- Joins two ski tips side by side and keeps them level. It turns on a post of one ski and takes the post of the other.
- Datum: pivot post's axis on the deck, z = 0; catch post at x = -25, seam at x = -12.5, tip toward +y.
- Both posts: neck 7 from z = 1 to 7.6, head 9.5 above, on a washer 12 across and 1 thick.
- An O-ring, 7 inside with a 2 mm cord, lies round the pivot neck. It should brake the clip and draw the tips together.
- A lock lever, 3 thick at z = 1.5 to 4.5, hub 8.2, bore 4.2, turns 30° about (-18.5, 7). It needs a pivot, stops, and a bump for its sprung nose (radius 0.9, 7 mm from the pivot). Shut, the nose stands at 10° from +x, and the lock's two stop faces at -50° and 71°; it opens clockwise, seen from above. Its sprung finger reaches 11 mm from the pivot.
- Load: 150 N from the catch post, away from the pivot.
- Ice, -30 to 40 °C.
- 3,000 a year.

So many small features in one body call for a moulding. PA6 is tough, 30% glass makes it strong enough for the jaw, and 3,000 a year carries one mould. The clip is cored from below, with 2.6 mm walls and 3° draft.

The roof is 2.85 mm thick and takes the posts. In the pivot's bore 150 N bears with 150 / (7 × 2.85) = 7.5 MPa. The jaw is weaker: the pull bends the strip of roof that closes it, 7.6 mm wide, with its middle 7.3 mm from the line of pull. That gives 150 × 7.3 / (2.85 × 7.6² / 6) + 150 / (2.85 × 7.6) = 47 MPa. Plain PA6 yields at about 45 MPa when wet, and would miss the load. With 30% glass it bears about 100 MPa wet, twice what the jaw needs. The mould is cut for this grade's smaller shrinkage. A skirt of 18.5 mm radius lies on both decks; the lock's room cuts into it, and what is left reaches 5.2 mm past the seam. The jaw runs 0.15 mm under the catch post's head. Both have lead-ins.

The O-ring's seat is 10.6 mm wide, so it squeezes the ring, and sits 0.4 mm off centre toward the jaw. The bore is stretched by the same 0.4 mm. As the jaw's flared flank rides up on the catch post, the ring is pressed and draws the tips together.

The lock turns on a 4 mm stud, heat-staked over it. A curved rib stops it both ways and carries the bump, which lifts the nose by 0.6 mm.

CAD program (CadQuery, mm):

```python
"""End clip, moulded in PA6 with 30% glass."""

import math
import cadquery as cq

REACH = 170
PLAY = 0.2
POST_X = 12.5
POST_NECK = 7
POST_H = 7.6
POST_WASHER_T = 1
CATCH = (-2 * POST_X, 0)
END_CLIP = [(-20, -11.5, 0), (-11, -12.4, 70), (10, -10, 4), (12.8, 0, 20), (10.5, 10.8, 3.5), (-13, 12.4, 150), (-33.5, 10.8, 4), (-37, -1, 15),
            (-36, -9.9, 2.5), (-20, -11.5, 0)]
FLANK = CATCH[0] - POST_NECK / 2  # the jaw's flared mouth rides up on the catch post, to this flat
JAW = [(-29.5, -13, 0), (-29.1, -2, 3), (FLANK, -0.5, 1), (FLANK, POST_NECK / 2, 3), (-20.7, POST_NECK / 2, 3), (-20.7, -4, 3), (-15.5, -13, 0)]
END_CLIP_EDGE, JAW_RAMP, JAW_SLOPE, HEAD_GAP = 0.8, (-15, -4), 7, 0.15  # the jaw's top leads in under the catch post's head
RING_SEAT = 10.6
RING_LEAD = 0.6
DRAW = 0.4
CLIP_Z, ROOF_Z, CLIP_WALL, CLIP_BOSS, DRAFT = 0.05, 4.6, 2.6, 14, 3  # cored from below
SKIRT_R, SKIRT_RAMP = 18.5, (1.5, 1)  # the skirt reaches over the seam and lies on both decks
LOCK_PIVOT = (-18.5, 7)
STUD_D = 4
STUD_HEAD = 6
STUD_HEAD_T = 0.8
LOCK_Z = 1.5
LOCK_OPEN = 30
FINGER_ARC = (-50, 18)
NOSE_AT = (7, 10)
NOSE_R = 0.9
DETENT = 0.6
RIB_R, RIB_ARC, LOCK_ROOM = (4.4, 5.9), (FINGER_ARC[0], 41), 12.2


def rounded(corners, z=0):
    """Lines and tangent arcs along corners (u, v, radius), closed, at height z."""
    points = [cq.Vector(u, v) for u, v, _ in corners]
    ways = [(b - a).normalized() for a, b in zip(points, points[1:])]
    outline = cq.Workplane("XY", origin=(0, 0, z)).moveTo(points[0].x, points[0].y)
    for k in range(1, len(points) - 1):
        reach = corners[k][2] * math.tan(ways[k - 1].getAngle(ways[k]) / 2)
        start, end = points[k] - ways[k - 1] * reach, points[k] + ways[k] * reach
        outline = outline.lineTo(start.x, start.y).tangentArcPoint((end.x, end.y), relative=False)
    return outline.lineTo(points[-1].x, points[-1].y).close()


def end_clip_hull():
    top = POST_H - HEAD_GAP
    ramp = (
        cq.Workplane("XY")
        .box(REACH, REACH, POST_H, centered=(False, True, False))
        .translate((-REACH, 0, 0))
        .rotate((0, 0, 0), (1, 0, 0), JAW_SLOPE)
        .translate((*JAW_RAMP, top))
    )
    return (
        rounded(END_CLIP, CLIP_Z)
        .extrude(top - CLIP_Z, taper=DRAFT)
        .faces(">Z").edges().fillet(END_CLIP_EDGE)
        .cut(ramp)
    )


def round_stud(radius, angle):
    a = math.radians(angle)
    return LOCK_PIVOT[0] + radius * math.cos(a), LOCK_PIVOT[1] + radius * math.sin(a)


def sector(radii, arc, z):
    """A curved strip round the lock's stud."""
    inner, outer = radii
    middle = (arc[0] + arc[1]) / 2
    return (
        cq.Workplane("XY", origin=(0, 0, z))
        .moveTo(*round_stud(inner, arc[0]))
        .threePointArc(round_stud(inner, middle), round_stud(inner, arc[1]))
        .lineTo(*round_stud(outer, arc[1]))
        .threePointArc(round_stud(outer, middle), round_stud(outer, arc[0]))
        .close()
    )


def lock_rib():
    """Its lobe just fills the way between the nose's two resting places."""
    rest, crest = NOSE_AT[0], NOSE_AT[0] + DETENT
    centre = (crest ** 2 - rest ** 2) / (2 * (crest - rest * math.cos(math.radians(LOCK_OPEN / 2))))
    z = LOCK_Z + PLAY
    height = ROOF_Z - z
    return (
        cq.Workplane("XY", origin=(0, 0, z))
        .moveTo(*round_stud(centre, NOSE_AT[1] - LOCK_OPEN / 2))
        .circle(crest - centre - NOSE_R)
        .extrude(height)
        .intersect(sector((RIB_R[1], crest), RIB_ARC, z).extrude(height))
        .union(sector(RIB_R, RIB_ARC, z).extrude(height))
    )


staked = True

depth, boss_z, head_z = ROOF_Z - CLIP_Z, POST_WASHER_T + PLAY / 2, LOCK_Z - PLAY / 2 - STUD_HEAD_T

# beyond the skirt only the roof is left; the skirt's foot has a lead-in
beyond = (
    cq.Workplane("XZ")
    .polyline([(SKIRT_R - SKIRT_RAMP[0], CLIP_Z), (REACH, CLIP_Z), (REACH, ROOF_Z), (SKIRT_R + PLAY, ROOF_Z), (SKIRT_R, CLIP_Z + SKIRT_RAMP[1])])
    .close()
    .revolve(360, (0, 0, 0), (0, 1, 0))
)
core_plan = (
    cq.Sketch()
    .face(rounded(END_CLIP).offset2D(-CLIP_WALL).val())
    .circle(SKIRT_R - CLIP_WALL, mode="i")
)
core = cq.Workplane("XY", origin=(0, 0, CLIP_Z)).placeSketch(core_plan).extrude(depth, taper=DRAFT)
clip = (
    end_clip_hull()
    .cut(beyond)
    .cut(core)
    .faces(cq.selectors.NearestToPointSelector((0, 0, ROOF_Z))).edges().fillet(END_CLIP_EDGE)
)

# room for the lock lever
clip = clip.cut(cq.Solid.makeCone(LOCK_ROOM + PLAY, LOCK_ROOM, depth, cq.Vector(*LOCK_PIVOT, CLIP_Z)))
clip = clip.union(lock_rib())

boss_at = cq.Vector(-DRAW, 0, boss_z)
clip = (
    clip
    .union(cq.Workplane(obj=cq.Solid.makeCone(CLIP_BOSS / 2, CLIP_BOSS / 2 + PLAY, ROOF_Z - boss_z, boss_at)))
    .cut(cq.Solid.makeCylinder(RING_SEAT / 2, ROOF_Z - boss_z, boss_at))
    .cut(cq.Solid.makeCone(RING_SEAT / 2 + RING_LEAD / 2, RING_SEAT / 2, RING_LEAD, boss_at))
)

neck = cq.Workplane("XY").center(-DRAW / 2, 0).slot2D(DRAW + POST_NECK + PLAY, POST_NECK + PLAY).extrude(POST_H)
clip = clip.cut(neck).cut(rounded(JAW).extrude(POST_H))

# the lock lever's pivot stud, heat-staked over it
stud_h = ROOF_Z - head_z + (0 if staked else STUD_HEAD_T * ((STUD_HEAD / STUD_D) ** 2 - 1))
clip = clip.union(cq.Workplane("XY", origin=(*LOCK_PIVOT, ROOF_Z - stud_h)).circle(STUD_D / 2).extrude(stud_h))
if staked:
    clip = clip.union(cq.Workplane("XY", origin=(*LOCK_PIVOT, head_z)).circle(STUD_HEAD / 2).extrude(STUD_HEAD_T))

result = clip
```
